Taking the rear cover off a vacuum coater must cut its evaporation supply. A plunger switch does this, and it needs something to hold it facing the cover.

Coordinates run from the cabinet's left face (x), its front (y) and the ground (z). The cover's inner face is at y 593.5. The switch points backward at x 576, z 530, with the seat of its head at y 573; the cover then presses the plunger in correctly. The switch snaps into a 9 mm hole, its catches grip 1.5 mm, its head is 12 mm across, and body and tabs reach 31 mm forward of the seat.

The only structure near is the cabinet's right wall, of steel sheet, with its inner face at x 628.5. Its rear edge starts to fold inward at y 590.

Allow 10 N from the plunger, and no more than 0.5 mm of give. One per machine makes 100 a year.

The switch stands 52 mm from the nearest wall, so the part is a short arm with a foot. I fold an L from 1.52 mm DC01 steel, because the switch's catches want that thickness and the steel can be welded to the wall. It is then coated with the cabinet.

The arm is 30 mm high. Under 10 N at the plunger it bends by 10 × 52.5³ / (3 × 210,000 × 8.8) = 0.26 mm, about half of what is allowed, so it needs no rib. It runs 12 mm past the hole's centre, which supports the whole 12 mm head.

The foot is 16.5 mm long; past the bend, 13.5 mm of it lies along the wall and gives room for the weld. It points toward the cover and ends at y 588, 2 mm before the wall begins to fold, so it lies flat.

The part in CadQuery (millimetres):

```python
"""Switch bracket. Welded to the right side; carries the rear cover's interlock"""

import cadquery as cq

SHEET = 1.52
BASE_WIDTH = 630
DEPTH = 595
BACK_Y = DEPTH - SHEET
POST_Y = 22
SWITCH_HOLE = 9
COVER_SWITCH = (BASE_WIDTH - 54, BACK_Y - POST_Y + SHEET, 530)

(x, y, z), wall = COVER_SWITCH, BASE_WIDTH - SHEET

piece = (
    cq.Workplane("XY", origin=(0, 0, z - 15))
    .polyline([
        (x - 12, y - SHEET),
        (wall, y - SHEET),
        (wall, y + 15),
        (wall - SHEET, y + 15),
        (wall - SHEET, y),
        (x - 12, y),
    ])
    .close()
    .extrude(30)
    .edges(cq.selectors.NearestToPointSelector((wall - SHEET, y, z)))
    .fillet(SHEET)
    .edges("|Z and >X and <Y")
    .fillet(2 * SHEET)
)

result = piece.cut(
    cq.Workplane("XZ", origin=COVER_SWITCH).circle(SWITCH_HOLE / 2).extrude(SHEET)
)
```
